Under the tail of a duct robot, four disc magnets of 25 × 8 mm must pull it toward 0.7 mm steel sheet with about 45 N. Take the tail's lower front edge as datum, x rearward. They sit two by two round x = 53.5 on the centreline, like poles on the diagonals, under a 0.5 mm cover. The tail is 68 wide and the room ends at x = 88. It has M3 threads at x = 20 and 62, 29.7 either side, and two lugs hang 11 down at x = 43 to 55, over the outer 7 mm of each side, with their inner corners rounded to 3.5. The floor is 19.5 below; at least 7 must stay free. Tracks turn round an axis at x = 71.8, level with the datum, with a radius of 19.6, and nothing behind may ground before them. A support with a radius of 14 round that axis is screwed flat to each side of the tail; the two stand 68 apart and reach down past this piece. Weight here helps balance. 60 a year.

The magnets need iron behind them to close their circuit, and the tail wants weight, so mild steel does both; the piece weighs about 0.27 kg. It is milled from flat, 81 long, 67.4 wide and 11.5 thick, which leaves 8 above the floor.

One pocket, 50.4 square and 8.6 deep, takes all four magnets and the cover, and leaves 2.9 of steel as the yoke. Its corners have a radius of 12.65 to fit the magnets, so a large cutter clears it.

In front, a ramp 20 long and 6.5 high lifts the base over seams. The rear heel is rounded to 8, which keeps it within 17 of the tracks' rear axis, inside their 19.6. Two notches clear the lugs by 0.3 and leave 1.5 to the pocket. The screws seat on 5 mm of steel, with their heads sunk. It is painted against rust.

It is narrower than the tail because it lies between the two track supports. At the tail's full 68 it would have no play there, and the paint alone, 0.05 to 0.1 a side, would jam it or hold the supports off the tail. Its 67.4 gives 0.3 a side before paint, and leaves 1 of steel outside the screw heads.

The part in build123d (millimetres):

```python
"""Magnet base. It comes off with four screws; only the magnets and their cover are fixed to it."""

import math
from build123d import *

CLEAR = {2.5: 2.9, 3: 3.4, 4: 4.5}
COUNTERBORE = {2.5: 5.2, 3: 6, 4: 7.6}
BELT_TOOTH_H = 1.9
BELT_BACK = 1.7
BELT_COVER = 4
ROLLER_R = 12
ROLLER_Z = ROLLER_R + BELT_TOOTH_H + BELT_BACK + BELT_COVER
ROLLER_X = 106.8
REAR_SEAT = 35
EAR_REACH = 23.5
EAR_MIDDLE = 164
EAR_SPREAD = 30
TAIL_LUG_L = 12
TAIL_LUG_T = 7
TAIL_LUG_R = 3.5
TAIL_LUG_PLAY = 0.3
TAIL_Z = 19.5
TAIL_L = 77
TAIL_HALF = 34
TAIL_CAP_T = 11
BELLY_START, BELLY_CORNER = 7, 4
BELLY_HALF = 33.7  # clears the track supports, which lie flat on the tail's sides, by 0.3 before paint
BELLY_T, BELLY_RAMP_L, BELLY_RAMP_H, BELLY_HEEL = 11.5, 20, 6.5, 8
BELLY_SCREW_X = (20, 62)
BELLY_SCREW_Y = 29.7
BELLY_SCREW_SEAT = 5
MAGNET_D = 25
MAGNET_PLAY = 0.1
MAGNET_SUNK = 8.6
MAGNET_X = 53.5
DOWN = (Align.CENTER, Align.CENTER, Align.MAX)


def polar(radius, degrees):
    return radius * math.cos(math.radians(degrees)), radius * math.sin(math.radians(degrees))


def rounded_outline(corners, plane=Plane.XY):
    """A face through corners (u, v); a third figure rounds that corner."""
    face = Face(Wire.make_polygon([corner[:2] for corner in corners]))
    for u, v, *radius in corners:
        if radius:
            face = face.fillet_2d(radius[0], [face.vertices().sort_by_distance((u, v, 0))[0]])
    return plane * face


def facing(way, points):
    """Places on a face that looks along way."""
    return [Plane(point, z_dir=way).location for point in points]


def drilled(d, depth):
    Cylinder(d / 2, depth, align=DOWN, mode=Mode.SUBTRACT)


def counterbored(m, depth, sink):
    drilled(CLEAR[m], depth)
    drilled(COUNTERBORE[m], sink)


SUPPORT_SCREWS = [(ROLLER_X + x, ROLLER_Z + z) for x, z in (polar(EAR_REACH, EAR_MIDDLE + side * EAR_SPREAD) for side in (-1, 1))]
TAIL_SIDE_SCREW, TAIL_LUG_SCREW = ((x - REAR_SEAT, z - TAIL_Z) for x, z in SUPPORT_SCREWS)
BELLY_SCREWS = [(x, side * BELLY_SCREW_Y) for x in BELLY_SCREW_X for side in (-1, 1)]
BELLY_END = TAIL_L + TAIL_CAP_T


def tail_lugs(play=0.0, past=0.0):
    """past: how far the outlines run on beyond the tail's sides."""
    x, half, inner, outer, r = TAIL_LUG_SCREW[0], TAIL_LUG_L / 2 + play, TAIL_HALF - TAIL_LUG_T - play, TAIL_HALF + past, TAIL_LUG_R + play
    return [rounded_outline([(x - half, side * outer), (x - half, side * inner, r), (x + half, side * inner, r), (x + half, side * outer)]) for side in (-1, 1)]


def belly_outline():
    return rounded_outline([(BELLY_START, -BELLY_HALF, BELLY_CORNER), (BELLY_END, -BELLY_HALF, 1), (BELLY_END, BELLY_HALF, 1), (BELLY_START, BELLY_HALF, BELLY_CORNER)])


BELLY_SIDE = [(BELLY_START, 0), (BELLY_START, BELLY_RAMP_H - BELLY_T), (BELLY_START + BELLY_RAMP_L, -BELLY_T), (BELLY_END, -BELLY_T, BELLY_HEEL), (BELLY_END, 0)]


def magnet_room(play=0.0):
    side = 2 * (MAGNET_D + 2 * MAGNET_PLAY - play)
    with BuildSketch() as room:
        with Locations((MAGNET_X, 0)):
            RectangleRounded(side, side, (side - MAGNET_D - MAGNET_PLAY) / 2)
    return room.sketch


with BuildPart() as base:
    extrude(belly_outline(), amount=BELLY_T, dir=(0, 0, -1))
    extrude(rounded_outline(BELLY_SIDE, Plane.XZ), amount=TAIL_HALF, both=True, mode=Mode.INTERSECT)
    extrude(tail_lugs(TAIL_LUG_PLAY), amount=BELLY_T, dir=(0, 0, -1), mode=Mode.SUBTRACT)
    extrude(Pos(Z=-BELLY_T) * magnet_room(), amount=MAGNET_SUNK, mode=Mode.SUBTRACT)
    with Locations(facing((0, 0, -1), [(x, y, -BELLY_T) for x, y in BELLY_SCREWS])):
        counterbored(3, BELLY_T, BELLY_T - BELLY_SCREW_SEAT)

result = base.part
```
